Distances run along the input shaft from the motor's mounting face.

- Job: clamp the outer ring of the input bearing and hold the shaft's oil seal, so that the gearbox stays shut when the motor is removed.
- Housing: thread M28 x 1 from 13 to 21.5 mm.
- Bearing: outer ring 26 mm across, face at 23 mm; thrust 200 N either way.
- Seal: 14 x 22 x 4, at 17.5 to 21.5 mm.
- Shaft: 14 mm across at the seal, 3000 rpm.
- A clamp collar turns on the motor side and ends at 12 mm.
- Tightened from the motor side, through a 30 mm bore.
- Oil on one side, air on the other; 120 a year.

One screwed ring does both jobs. It is turned from stainless 303, with nose, thread and seal seat cut in one chucking so that the seal runs true to the thread and the clamping face stays square.

The ring runs from 13 to 23 mm, which leaves 1 mm to the turning collar. Full thread stops at 19 mm. From there a plain nose, 25.6 mm across, reaches the bearing, so the nose meets the ring before the thread meets the end of the tapping. Round the 22 mm seal seat the nose is 1.8 mm thick and presses on the outer ring only.

Tightened to 10 N m, it clamps with about 10/(0.2 x 0.028) = 1.8 kN, well above the 200 N thrust.

The seal stops oil along the shaft only; a plain thread would let it creep out round the ring. So the thread goes in with low-strength thread sealant all the way round, which a pin socket can still undo.

Four 3 mm holes in the motor-side face take a pin socket. They are 3 mm deep and stop 1.5 mm short of the seal's seat. The 16 mm bore clears the shaft by 1 mm.

The model, in build123d:

```python
"""Seal carrier. Tightened to 10 N m, it clamps the input bearing's outer ring on its shim; with its seal it shuts the gearbox, motor on or off."""

from build123d import *

LEAD = 0.5  # lead-in of seats and shaft ends
MOUTH = 0.3  # chamfer of small holes
CAP_PIN_D = 3
INPUT_SEAL, INPUT_SEAL_X = (14, 22, 4), 17.5
CARRIER_D = 28
CARRIER_X = 13
CARRIER_THREAD_END = 19
CARRIER_NOSE_D = 25.6
CARRIER_BORE = 16
CARRIER_PINS, CARRIER_PIN_R, CARRIER_PIN_DEPTH = 4, 10.7, 3
INPUT_BEARING_X = 23
UP = (Align.CENTER, Align.CENTER, Align.MIN)
DOWN = (Align.CENTER, Align.CENTER, Align.MAX)
CUT = Mode.SUBTRACT


def half_section(*points):
    """The sketch of a round piece, from (diameter, z) points."""
    with BuildSketch(Plane.XZ, mode=Mode.PRIVATE) as section:
        with BuildLine():
            Polyline(*[(d / 2, z) for d, z in points], close=True)
        make_face()
    return section.sketch


def seat(diameter, depth, lead=LEAD):
    """A bore with a lead-in, down from the current places."""
    Cylinder(diameter / 2, depth, align=DOWN, mode=CUT)
    Cone(diameter / 2, diameter / 2 + lead, lead, align=DOWN, mode=CUT)


CARRIER_PROFILE = [(CARRIER_NOSE_D, INPUT_BEARING_X), (CARRIER_NOSE_D, CARRIER_THREAD_END + (CARRIER_D - CARRIER_NOSE_D) / 2), (CARRIER_D, CARRIER_THREAD_END)]

with BuildPart() as carrier:
    revolve(half_section((CARRIER_BORE, INPUT_BEARING_X), *CARRIER_PROFILE, (CARRIER_D, CARRIER_X + LEAD), (CARRIER_D - 2 * LEAD, CARRIER_X), (CARRIER_BORE, CARRIER_X)), Axis.Z)
    with Locations((0, 0, INPUT_BEARING_X)):
        seat(INPUT_SEAL[1], INPUT_BEARING_X - INPUT_SEAL_X, MOUTH)
    with Locations((0, 0, CARRIER_X)), PolarLocations(CARRIER_PIN_R, CARRIER_PINS):  # for a pin socket
        Cylinder(CAP_PIN_D / 2, CARRIER_PIN_DEPTH, align=UP, mode=CUT)

result = carrier.part
```
